One small part must do three jobs on the plunger of a vacuum actuator: show the position, move a sensor flag, and stop the screw at both ends. Distances are along the axis from the drive pin.

The pin, 2.49 mm across and 12 mm long, turns and carries the part. It sticks out of a slotted sleeve, 8.96 mm across, on which the part slides 25 mm inside a 13.5 mm bore.

The scale's pointer must be centred 5 mm ahead of the pin. The flag does not turn. Its tongue, 1.92 mm long, is centred 3.45 mm ahead and reaches in to a radius of 5.5 mm.

At the front stop a fixed face lies 6 mm ahead, and at the rear stop another lies 2.9 mm behind. Each has a dog 0.3 mm high outside a radius of 5.2 mm. The screw gains 0.25 mm a turn, and the stop must not tighten it. An accident brings up to 0.9 N m. 200 a year, please.

The stops set the length. With 8 mm, each face halts 0.45 mm from its fixed face. A dog 0.3 mm high on each face then overlaps the fixed one by 0.15 mm. One turn earlier the dogs pass 0.07 mm apart. They meet on radial flanks, so the turning stops and the thread is not tightened.

At 0.9 N m the flank sees about 154 N on 0.15 x 1.3 mm, near 790 MPa. That will mark the edge, so the stops are for accidents. The part is cut from 420 bar already heat-treated to 30 HRC.

The front land is 1.1 mm wide and serves as the pointer. Behind it a 2 mm groove, 10.6 mm at its root, turns past the flag's tongue and takes it along.

Rim, groove and bore are turned in one chucking, and each face is milled down round its dog. The pin's hole is in line with the dogs, where rocking on the sleeve does not change their bite.

CAD program (CadQuery, mm):

```python
"""Disc. Its axis is y, which runs rearward from its front face at y = 0. The hole for the drive pin lies along x at y = 5.55.

DISC_Y, PIN_Y, ZERO_Y and SHANK_END are measured from the front face of the actuator's body, with the plunger at the rear end of its travel.
"""

import cadquery as cq

TRAVEL, OVERTRAVEL = 25, 1
EDGE = 0.3  # edge break and lead-in
SEAT_L = 6
ZERO_Y = 34
FLANGE_T = 1
SHANK_END = SEAT_L + FLANGE_T
DOG_X, DOG_W, DOG_H, DOG_BITE = 5.2, 2, 0.3, 0.15
STOP_GAP = 2 * DOG_H - DOG_BITE
DISC_D, DISC_L = 13, 8
DISC_Y = SHANK_END + STOP_GAP + OVERTRAVEL + TRAVEL
POINTER_W = 2 * (ZERO_Y - DISC_Y)
TRACK_D, TRACK_W = 10.6, 2  # the groove for the tongue of the flag
PIN_Y = 39
DISC_PIN_HOLE_D = 2.55
SLEEVE_D = 9


def across(y):
    """The plane (x, z) at y; it faces -y."""
    return cq.Workplane("XZ", origin=(0, y, 0))


def beside(x):
    """The plane (y, z) at x; it faces +x."""
    return cq.Workplane("YZ", origin=(x, 0, 0))


def dog(y, side, d, h):
    """A stop dog on a face of diameter d. Its working flank lies in the plane z = 0, and the dog on that side of it."""
    return (
        across(y)
        .moveTo(DOG_X + d / 2, side * DOG_W / 2)
        .rect(d, DOG_W)
        .extrude(h)
        .intersect(across(y).circle(d / 2).extrude(h))
    )


r, bore, root, track_end = DISC_D / 2, SLEEVE_D / 2, TRACK_D / 2, POINTER_W + TRACK_W
disc = (
    cq.Workplane("XY")
    .polyline([(bore, EDGE), (bore + EDGE, 0), (r, 0), (r, POINTER_W), (root, POINTER_W), (root, track_end), (r, track_end),
               (r, DISC_L), (bore + EDGE, DISC_L), (bore, DISC_L - EDGE)])
    .close()
    .revolve(360, (0, 0, 0), (0, 1, 0))
    .copyWorkplane(beside(r))
    .pushPoints([(PIN_Y - DISC_Y, 0)])
    .cskHole(DISC_PIN_HOLE_D, DISC_PIN_HOLE_D + 2 * EDGE, 90)
    .union(dog(0, -1, DISC_D, DOG_H))
    .union(dog(DISC_L, 1, DISC_D, -DOG_H))
)

result = disc
```
